A desktop robot's supply, signals and air pass through one panel at the rear of its base. Make 200 a year. Datum: panel centre seen from outside, x right, y up, mm.

- Recess 126.6 x 86.6, 2 deep, R3.3 corners; M3 threads at (±59, ±39). Window behind: 118 x 66.
- Sockets soldered to boards inside come through to the outer face, width x height at centre:
  - signals 39 x 12 at (-33.4, 10.3) and (8.6, 10.3)
  - encoder 19 x 12 at (-29.5, -16.3)
  - network 32.5 x 13.6 at (0, -15.5)
  - stop 18.5 x 8 at (30.6, -18.3)
- Fittings with M12 threads and nuts: power button (50, 13), power inlet (50, -8.5), air union (-49, -8.5).
- The boards' position may vary by a few tenths.
- Screw heads stay flush. Indoors, IP20.

Five rectangular sockets sit close together, so the panel is laser-cut from 2 mm 5052 sheet, then tumbled and anodised. The beam leaves corners of only 0.4 mm radius, for which milling would need a 0.8 mm cutter, and each opening can follow its socket closely.

Every opening is 0.4 mm larger than its socket on each side. That takes up the boards' tolerance, since the sockets are fixed to the boards and not to the panel. The narrowest web left, between the two signal sockets, is 2.2 mm wide, still more than the sheet's thickness.

The button, inlet and air union go through 12.3 mm holes and are held by their own nuts. The outline is 126 x 86 mm, with 0.3 mm free in the recess, and four M3 holes are countersunk to 6 mm.

The model, in OpenSCAD:

```openscad
// Connector panel.

$fn = 96;
eps = 0.01;

function corners_of(width, height) =
    [for (i = [-1, 1], j = [-1, 1]) [i * width / 2, j * height / 2]];

CLEAR = 3.4;
SUNK_SOCKET_HEAD = 6;
FOOT = [220, 200, 12];
SHEET = 2;
PANEL = [126, 86];
PANEL_Z = 67.5;
PANEL_SCREWS = corners_of(118, 78);
PANEL_THREAD = 12;
POWER_BUTTON = [50, 13];
POWER_INLET = [50, -8.5];
AIR_INLET = [-49, -8.5];
BOARD = 1.6;
STANDOFFS = [30, 25];
POWER_Z = FOOT[2];
CONTROL_Z = POWER_Z + BOARD + STANDOFFS[0];
IO_Z = CONTROL_Z + BOARD + STANDOFFS[1];
IO_HEADER = [39, 12, 16];
IO_HEADER_Y = [33.4, -8.6];
ENCODER_HEADER = [19, 12, 16];
ENCODER_Y = 29.5;
NETWORK_SOCKET = [32.5, 13.6, 22];
NETWORK_Y = 0;
STOP_HEADER = [18.5, 8, 15];
STOP_Y = -30.6;

module oblong(width, height, radius) {
    offset(r = radius)
        square([width - 2 * radius, height - 2 * radius], center = true);
}

// A hole down from the origin, countersunk to a diameter.
module drilled(diameter, depth, sink) {
    r = diameter / 2;
    rotate_extrude()
        polygon([
            [0, eps],
            [sink / 2 + eps, eps],
            [r, r - sink / 2],
            [r, -depth - eps],
            [0, -depth - eps]
        ]);
}

sockets = [
    for (y = IO_HEADER_Y) [IO_HEADER, y, IO_Z],
    [ENCODER_HEADER, ENCODER_Y, CONTROL_Z],
    [NETWORK_SOCKET, NETWORK_Y, CONTROL_Z],
    [STOP_HEADER, STOP_Y, CONTROL_Z]
];

module plate() {
    difference() {
        oblong(PANEL[0], PANEL[1], 3);
        for (s = sockets)
            translate([-s[1], s[2] + BOARD + s[0][1] / 2 - PANEL_Z])
                oblong(s[0][0] + 0.8, s[0][1] + 0.8, 0.4);
        for (p = [POWER_BUTTON, POWER_INLET, AIR_INLET])
            translate(p)
                circle(PANEL_THREAD / 2 + 0.15);
    }
}

difference() {
    translate([0, 0, -SHEET])
        linear_extrude(SHEET)
            plate();
    for (p = PANEL_SCREWS)
        translate([p[0], p[1], 0])
            drilled(CLEAR, SHEET, SUNK_SOCKET_HEAD);
}
```
